- Carries the swivelling body of a heavy machine vise on a milling table and lets it be locked at any angle. Datum: swivel axis and table top.
- Table: ISO 299 T-slots 18 wide, at 63 or 125 pitch one way or 80 the other. M16 bolts, nuts 24 high.
- Two alignment keys, 18 wide, sit 5 deep in the underside 100 from the axis, each with an M6 screw; usable in either direction.
- Body: flat sole of radius 172, two opposite index lines at its rim. With the vise set square they stand at 105° and 285°, anticlockwise from above, from +X, which points to the vise's rear. It overhangs the table bolts.
- Pivot pin: 25.045 diameter, 30 long, pressed in.
- Two M16 T-bolts at 147 radius, 114° apart, 57° to each side of +X with the vise set square, pull 40 kN each. Heads 28 across flats, 39 long, 10 high; at most 19 between head and sole. They enter from below.
- Total height at most 50.
- Coolant and chips; 1,000 a year.

The T-bolts must travel a full circle, so the base is a ring with a circular T-slot. Ductile iron, sand cast, gives ring, hub and ears in one piece; seat, pivot bore and slot are then machined.

- **Slot:** throat 18, head room 30 × 12, under lips 18 thick. The floor below is 15.
- **Entry:** a 30 × 42 window in the floor passes the heads. It is no wider than the slot, so the walls still stop them turning.
- **Height:** seat at 45 over 18 mm ears leaves 27 for the 24 mm nuts.
- **Table slots:** four open ones, 20 wide, at 320 × 252. That is four pitches of 80 one way, and four of 63 or, within the slots' play, two of 125 the other.
- **Keyways:** two, crossed, 18 wide and 5 deep.
- **Scale:** half a circle of one-degree ticks on the seat's bevel. With two opposite index lines it reads the full circle.
- **Weight:** the middle is a well with four spokes, 50 wide and 22 thick, and windows between them.

The model, in build123d:

```python
"""Base."""

from math import radians, sqrt, tan
from build123d import *

DRAFT = 2
STOCK = 3
COVE_R = 5
CHAMFER = 1
CAST_CHAMFER = STOCK + CHAMFER  # round a face that is machined, so that the cut leaves no square edge
BASE_L, BASE_END_W, BASE_W, BASE_FLAT, BASE_T = 364, 326, 372, 64, 18  # DIN 6331 M16 nuts on its ears clear the swivelling body
SLOT_W, SLOT_X, SLOT_Y = 20, 160, 126  # for M16 bolts in ISO 299 T-slots 18: along x at a pitch of 63 or 125, along y at 80
SEAT_R, SEAT_H, SEAT_FOOT, BEVEL = 178, 45, 20, 7
WELL_R, HUB_R, SPOKE_W, SPOKE_T = 122, 32, 50, 22
TRACK_R, THROAT, ROOM_W, ROOM_H, TRACK_DEPTH = 147, 18, 30, 12, 30  # circular ISO 299 T-slot 18
TRACK_Z = SEAT_H - TRACK_DEPTH
ENTRY_L, ENTRY_R, ENTRY_ANGLE = 42, 8, 180  # T-bolts enter through the slot's floor, beyond a quarter turn each way
CUTTER_HOLE_D = 22  # over the entry, for the T-slot cutter
CLAMP_HOLES = [(x, y) for x in (-100, 100) for y in (-17, 17)]  # hold it on the mill's plate
INDEX_ANGLE, TICK_DEPTH, TICK_LENGTHS = 105, 0.3, {10: 8, 5: 6, 1: 4}  # half a circle of degrees, for two opposite index lines
TICKS = {INDEX_ANGLE + a: max(length for every, length in TICK_LENGTHS.items() if a % every == 0) for a in range(-90, 91)}
KEY_L = 30
KEY_W = 18
KEYWAY = 5
KEY_AT = 100
PIVOT_D = 25
M6_HOLE = (6, 1, 11)
M6_CLEAR = 6.6


def drafted(outline, z0, z1, edge=0, angle=DRAFT):
    """An outline drawn from z0 to z1 with draft, its far edges rounded."""
    parting = Plane.XY.offset(z0)
    with BuildPart(mode=Mode.PRIVATE) as block:
        extrude(parting * outline, z1 - z0, dir=(0, 0, 1))
        draft(block.faces().filter_by(Plane.XY, reverse=True), parting, angle if z1 > z0 else -angle)
        if edge:
            fillet(block.edges().group_by(Axis.Z)[-1 if z1 > z0 else 0], edge)
    return block.part


def tap_drill(d, pitch):
    return round(d - pitch, 1)


def tapped(d, pitch, depth, drilled=0):
    """A blind tapped hole down from the origin, drilled at least three pitches deeper."""
    core, drilled = tap_drill(d, pitch) / 2, max(drilled, depth + 3 * pitch)
    with BuildPart(mode=Mode.PRIVATE) as hole:
        with BuildSketch(Plane.XZ):
            Polygon((0, 0), (0, -drilled - core * tan(radians(20))), (core, -drilled), (core, -depth), (d / 2, -depth), (d / 2, 0), align=None)
        revolve(axis=Axis.Z)
    return hole.part


m6_hole = tapped(*M6_HOLE)


def base_casting():
    with BuildSketch() as plate:
        half = [(BASE_L / 2, BASE_END_W / 2), (BASE_FLAT / 2, BASE_W / 2), (-BASE_FLAT / 2, BASE_W / 2), (-BASE_L / 2, BASE_END_W / 2)]
        Polygon(*half, *[(-x, -y) for x, y in half], align=None)
        with GridLocations(BASE_L, 2 * SLOT_Y, 2, 2):
            SlotCenterToCenter(BASE_L - 2 * SLOT_X, SLOT_W, mode=Mode.SUBTRACT)
        fillet([v for v in plate.vertices() if abs(v.X) > BASE_L / 2 - 1], COVE_R)
    with BuildSketch() as well:
        Circle(WELL_R)
        Circle(HUB_R, mode=Mode.SUBTRACT)
    with BuildSketch() as window:  # between two spokes
        with Locations((SPOKE_W / 2, SPOKE_W / 2)):
            Rectangle(WELL_R, WELL_R, align=Align.MIN)
        Circle(WELL_R - 8, mode=Mode.INTERSECT)
        fillet(window.vertices(), 14)
    with BuildSketch() as seat:
        Circle(SEAT_R + STOCK)
    with BuildPart() as casting:
        # cove round the seat's foot, which runs out at the ends of the plate
        with BuildSketch(Plane.XZ):
            Rectangle(SEAT_R + STOCK + 1.5, SEAT_FOOT, align=Align.MIN)
            with Locations((SEAT_R + STOCK + 1.5, SEAT_FOOT)):
                Circle(SEAT_FOOT - BASE_T, mode=Mode.SUBTRACT)
        revolve(axis=Axis.Z)
        Box(BASE_L - 2 * STOCK, BASE_W, 2 * SEAT_H, mode=Mode.INTERSECT)
        # plate, seat ring, well and windows
        add(drafted(plate.sketch, -STOCK, BASE_T, edge=2))
        add(drafted(seat.sketch, BASE_T - STOCK, SEAT_H + STOCK))
        add(drafted(well.sketch, SEAT_H + STOCK, SPOKE_T, edge=COVE_R), mode=Mode.SUBTRACT)
        with PolarLocations(0, 4):
            add(drafted(window.sketch, SPOKE_T, -STOCK), mode=Mode.SUBTRACT)
        chamfer(casting.edges().group_by(Axis.Z)[0], CAST_CHAMFER)
    return casting.part


SEAT_RIM = [(SEAT_R - BEVEL, SEAT_H), (SEAT_R, SEAT_H - BEVEL), (SEAT_R, SEAT_FOOT),
            (SEAT_R + STOCK - CHAMFER, SEAT_FOOT), (SEAT_R + STOCK, SEAT_FOOT - CHAMFER), (SEAT_R + STOCK + 0.5, SEAT_FOOT - CHAMFER)]
SEAT_CUT = [(0, SEAT_H), *SEAT_RIM, (BASE_W / 2, SEAT_H + 2 * STOCK), (0, SEAT_H + 2 * STOCK)]

casting = base_casting()
with BuildPart() as base:
    add(casting)
    split(bisect_by=Plane.XY)
    # turned seat and circular T-slot
    with BuildSketch(Plane.XZ):
        Polygon(*SEAT_CUT, align=None)
        with Locations((TRACK_R, TRACK_Z)):
            Rectangle(THROAT, TRACK_DEPTH, align=(Align.CENTER, Align.MIN))
            Rectangle(ROOM_W, ROOM_H, align=(Align.CENTER, Align.MIN))
    revolve(axis=Axis.Z, mode=Mode.SUBTRACT)
    Hole(PIVOT_D / 2)
    with Locations(CLAMP_HOLES):
        Hole(M6_CLEAR / 2)
    # T-bolt entry: no wider than the slot, whose walls keep the heads from turning here too
    with PolarLocations(TRACK_R, 1, ENTRY_ANGLE):
        Hole(CUTTER_HOLE_D / 2)
    with BuildSketch(), PolarLocations(TRACK_R, 1, ENTRY_ANGLE):
        RectangleRounded(ROOM_W, ENTRY_L, ENTRY_R)
    extrude(amount=TRACK_Z + 0.5, mode=Mode.SUBTRACT)
    # keyways, for a table whose slots run either way
    with BuildSketch(), PolarLocations(0, 2, angular_range=180):
        SlotCenterToCenter(2 * KEY_AT + KEY_L, KEY_W)
    extrude(amount=KEYWAY, mode=Mode.SUBTRACT)
    with Locations(Pos(Z=KEYWAY) * Rot(X=180)), PolarLocations(KEY_AT, 4):
        add(m6_hole, mode=Mode.SUBTRACT)
    # vee ticks down the bevel
    for length in TICK_LENGTHS.values():
        with Locations([Rot(Z=a) * Pos(SEAT_R - BEVEL, 0, SEAT_H) * Rot(Y=45) for a in TICKS if TICKS[a] == length]):
            Box(2 * length, TICK_DEPTH * sqrt(2), TICK_DEPTH * sqrt(2), rotation=(45, 0, 0), mode=Mode.SUBTRACT)

result = base.part
```
